- Closes a pluggable optical module from below. Millimetres from rear tip (x), centreline (y), body underside (z).
- Main shell: 18.35 wide, seam z 3, with 45° hook toes from (x 10.1, z 1.8) to (11.2, 0.7) outside y ±8.3. M1.6 screws, heads 3.2 x 1.3, at (55.7, ±5.9), bearing at z 3, and (27, ±6.6), bearing at z 2.15.
- Conductive seam beads, 0.4 high, squeezed to 0.3.
- Board 16.4 wide to x 30.3, 14.2 to x 45.1 and 11.2 to x 52.1, notched 3.2 wide from y ±4.9 outwards for the main shell's bosses at the middle screws, underside z 2.25, with contact pads at its rear end, from x 1.7; heat pad 12 x 13, squeezed to 0.8, centred at x 17.8.
- Release arms, 0.4 thick, y ±8.95, sunk to ±8.15 within x 33.8–38.4, above z 1.4; lugs under the sunk part, down to z 0.7, front edge x 35.5. They travel 1.8, then pull with 30 N together.
- Return springs for the arms, 1.6 in diameter, at y ±7.55, z 3.85, x 46.9–53.4. Their pockets in the main shell, x 46.2–53.4 and outside y ±6.65, are open below and to be closed at z 3.
- Port, axis z 5.05: ferrule 6.4 x 2.5 to be carried between x 56 and 59.3, except at its gasket, x 56.9–58.5; socket collar 15 x 9.7, x 59.5–61.1, and body 13.1 x 9.7 from there to x 71.9. Behind the ferrule its ribbon passes an opening in the main shell, x 52.4–53.7, 5.6 wide, to be closed from below; pin heads in it reach down to z 4.7.
- From x 52.4 it may reach z -1.6.
- 0 to 70 °C; 200,000 a year.

This is a shallow tray with many small seats, so I cast it in zinc and plate it with nickel, which gives the beads a conductive land. The floor is 0.7 mm.

The rear hooks over the main shell's toes, so screws are needed only further forward. Along the beads the top lies at z 2.7, which leaves the 0.3 mm gap. The screwed faces touch metal to metal and set it.

A pedestal rises to z 1.45 under the heat pad. Feet at the middle screws meet the other shell's bosses, and all the screw heads are recessed into the underside.

Each release lug runs in a slot 0.55 mm wide that ends at x 37.3. The slot's side keeps the arm from spreading, and its end takes the pull: 30/(2 x 0.4 x 0.4) = 94 MPa on the lugs' flat ends. Two narrow blocks carry the ferrule on either side of its gasket. The head drops 0.5 mm below the body.

CAD program (FreeCAD, mm):

```python
"""Lower shell."""

import math

import FreeCAD as App
import Part
from FreeCAD import Vector

half = 18.35 / 2
length = 72
stop_x = 4.2
shoulder_x = stop_x + 29.6
head_x = 52.6
chin = 0.5
seam, edge_r, head_r, play, draft = 3, 0.3, 0.6, 0.1, 1
leg_x, hook_x, hook_z, hook_reach = 7.8, 10.1, 1.8, 1.1
tongue_x, tongue_half, tongue_t = 2.7, 7.2, 0.7
floor = 0.7
room_x = 8.8
room_half = 8.3
room_end = 52.4
room_steps = [(30.6, room_half), (45.4, 7.2), (room_end, 5.7)]  # where each width of the room ends, and its half
seam_gap = 0.3
bead_out = 0.4
card_z = 2.25
ledge_z = card_z - play
ledges, ledge_l, ledge_w = [(11.2, 7.8), (29.5, 7.8), (38, 7.05)], 2.4, 1.6
screw_d = 1.6
screw_head = 3.2
screw_grip = 0.75
head_screw_at = (55.7, 5.9)
boss_at = (27, 6.6)
boss_foot = 5
screws = [(x, s * y, z) for (x, y), z in ((head_screw_at, seam), (boss_at, ledge_z)) for s in (-1, 1)]  # where the shells bear on each other
sheet = 0.4
arm_y = 8.95
arm_z = (1.4, 6.9)
sink_x = 38.4
sink = 0.8
finger_x = 46.5
stroke = 1.8
lug_end, lug_z, lug_play, shoulder_bevel, finger_play = 35.5, 0.7, 0.05, 0.3, 0.3
spring_d = 1.6
spring_y = 7.55
groove_y = arm_y - sheet / 2 - play
pocket_y, pocket_end = groove_y - sink, sink_x + stroke + 0.5
spring_room_x, spring_room_y = finger_x - finger_play, spring_y - spring_d / 2 - play
axis_z = 5.05
port_half = 6.75
port_h = 9.8
catch_x = 70.2
socket_x = 59.5
collar_l = 1.6
collar_half = 7.5
gasket_room = (56.9, 58.5)
ferrule_x = catch_x - 8.3
collar_end = socket_x + collar_l
bulkhead_x = socket_x - 2 * play
mt_w = 6.4
mt_h = 2.5
mt_l = 8
flange_w = 7
flange_share = 1 / 4
pin_y = 2.3
keeper_t = 0.2
seat_x, flange_end = ferrule_x - mt_l - keeper_t, ferrule_x - mt_l * (1 - flange_share) + play
pad_gap = 0.8


def sides(x, y):
    return [(x, -y), (x, y)]


def prism(points, along):
    return Part.Face(Part.makePolygon(points + points[:1])).extrude(along)


def both_sides(solid):
    return solid.fuse(solid.mirror(Vector(0, 0, 0), Vector(0, 1, 0)))


def rounded(corners, r):
    """A closed outline with square corners, rounded to r."""
    edges = []
    for before, corner, after in zip(corners[-1:] + corners[:-1], corners, corners[1:] + corners[:1]):
        u, v = (before - corner).normalize(), (after - corner).normalize()
        middle = corner + (u + v) * (r * (1 - math.sqrt(0.5)))
        edges.append(Part.Arc(corner + u * r, middle, corner + v * r).toShape())
        edges.append(Part.LineSegment(corner + v * r, after - v * r).toShape())
    return Part.Wire(edges)


def nearest_edge(shape, point):
    return min(shape.Edges, key=lambda e: e.CenterOfMass.distanceToPoint(point))


def block(xs, ys, zs, taper=0, r=0):
    """A pad or pocket over xs by ys, which narrows by its taper from the first of zs to the second."""
    (x0, x1), (y0, y1) = sorted(xs), sorted(ys)

    def plan(z, inset):
        corners = [Vector(x0 + inset, y0 + inset, z), Vector(x1 - inset, y0 + inset, z),
                   Vector(x1 - inset, y1 - inset, z), Vector(x0 + inset, y1 - inset, z)]
        return rounded(corners, r - inset) if r else Part.makePolygon(corners + corners[:1])

    end = plan(zs[1], abs(zs[1] - zs[0]) * math.tan(math.radians(taper)))
    return Part.makeLoft([plan(zs[0], 0), end], True, True)


def pocket(xs, y, zs, taper=draft, r=0):
    return block(xs, (-y, y), zs, taper, r)


def stepped(x):
    """The plan of the room in the shells, from x forward."""
    corners = []
    for end, y in room_steps:
        corners += [(x, y), (end, y)]
        x = end
    points = [Vector(x, -y, 0) for x, y in corners] + [Vector(x, y, 0) for x, y in corners[::-1]]
    return rounded(points, 0.5)


def room(z):
    """The room for the board, from the seam to z."""
    top = stepped(room_x)
    bottom = top.makeOffset2D(-abs(z - seam) * math.tan(math.radians(draft)), join=2)
    hollow = Part.makeLoft([top.translated(Vector(0, 0, seam)), bottom.translated(Vector(0, 0, z))], True, True)
    lowest = min(hollow.Faces, key=lambda f: f.CenterOfMass.z)
    return hollow.makeFillet(0.4, lowest.Edges)


def side_grooves():
    """Grooves for the slider's arms, deepened into pockets for the cage's latch flaps. A lifted flap rides off over the shoulder's bevel."""
    outline = [(shoulder_x - 2 * shoulder_bevel, half), (shoulder_x, half - shoulder_bevel), (shoulder_x, pocket_y), (pocket_end, pocket_y),
               (pocket_end, groove_y), (length, groove_y), (length, half)]
    return both_sides(prism([Vector(x, y, arm_z[0] - play) for x, y in outline], Vector(0, 0, arm_z[1] - arm_z[0] + 2 * play)))


nose, toe, z = hook_x + play, hook_x + hook_reach + play, hook_z - play / 2
profile = [(spring_room_x, seam), (spring_room_x, seam - seam_gap), (nose, seam - seam_gap), (nose, z), (toe, z - hook_reach), (toe, 0),
           (head_x, 0), (head_x + chin, -chin), (length, -chin), (length - play, seam)]
shell = prism([Vector(px, -half, pz) for px, pz in profile], Vector(0, 2 * half, 0))
shell = shell.makeFillet(edge_r, [nearest_edge(shell, Vector(nose, 0, seam - seam_gap))])
shell = shell.makeFillet(head_r, [nearest_edge(shell, Vector(nose, 0, z))])
shell = shell.makeFillet(edge_r, [e for e in shell.Edges if e.BoundBox.XLength > 1 and e.CenterOfMass.z < play])

shell = shell.cut(pocket((nose, toe), room_half - play, (0, seam), taper=0))
shell = shell.fuse(block((leg_x, toe), (play - room_half, room_half - play), (0, card_z - 2 * play)))  # between the hooks
shell = shell.fuse(block((tongue_x, leg_x), (-tongue_half, tongue_half), (0, tongue_t)))  # guards the pads from below
shell = shell.cut(room(floor))
shell = shell.cut(pocket((room_x, nose), half, (seam, floor + 0.4)))  # squares the ends of the rear wall
shell = shell.cut(pocket((spring_room_x - 1, room_end + bead_out), spring_room_y, (seam, seam - seam_gap)))  # the bead runs on past the springs

for x, y in [at for ledge in ledges[1:] for at in sides(*ledge)]:
    shell = shell.fuse(block((x - ledge_l / 2, x + ledge_l / 2), (y - ledge_w / 2, y + ledge_w / 2), (ledge_z, floor - play), taper=-draft, r=0.5))
shell = shell.fuse(block((toe + play, boss_at[0] - 2), (-groove_y, groove_y), (card_z - pad_gap, floor - play), taper=-draft))  # heat pedestal
for s in (-1, 1):  # feet under the bosses
    shell = shell.fuse(block((boss_at[0] - boss_foot / 2, boss_at[0] + boss_foot / 2), (s * (boss_at[1] - boss_foot / 2), s * (half - edge_r)),
                             (ledge_z, floor - play), taper=-draft, r=0.5))
shell = shell.cut(side_grooves())

# flared slots for the arms' lugs: their sides keep the springs from spreading the arms, their ends take the pull on the tab
y, rail = pocket_y + play + sheet + lug_play, arm_z[0] - play
slot = [(pocket_y, rail), (pocket_y, lug_z - play), (y, lug_z - play), (y, rail - 0.35), (groove_y, rail)]
lug_slots = both_sides(prism([Vector(shoulder_x, py, pz) for py, pz in slot], Vector(lug_end + stroke - shoulder_x, 0, 0)))
shell = shell.cut(lug_slots)

shell = shell.cut(pocket((seat_x, flange_end), flange_w / 2 - 0.5, (seam, floor), r=0.5))  # cores the head out
shell = shell.fuse(block((room_end + bead_out, seat_x - play), (-pin_y - 0.35, pin_y + 0.35), (seam, axis_z - 0.5), taper=draft))  # closes the way under the ribbon
for xs in ((flange_end, gasket_room[0]), (gasket_room[1], bulkhead_x)):  # carry the ferrule
    shell = shell.fuse(block(xs, (play - mt_w / 2, mt_w / 2 - play), (seam, axis_z - mt_h / 2 - play / 2), taper=draft))

# The room for the receptacle. Its collar stops it both ways.
port_z = axis_z - port_h / 2
shell = shell.cut(pocket((socket_x, length + 1), port_half, (seam, port_z)))
shell = shell.cut(pocket((bulkhead_x, collar_end + 1.5 * play), collar_half + 2.5 * play, (seam, port_z)))

for x, y, z in screws:
    shell = shell.cut(Part.makeCylinder(screw_d / 2 + play, 3 * seam, Vector(x, y, -seam)))
    shell = shell.cut(Part.makeCylinder(screw_head / 2 + 0.15, seam, Vector(x, y, z - screw_grip - seam)))

result = shell.removeSplitter()
Part.show(result)
```
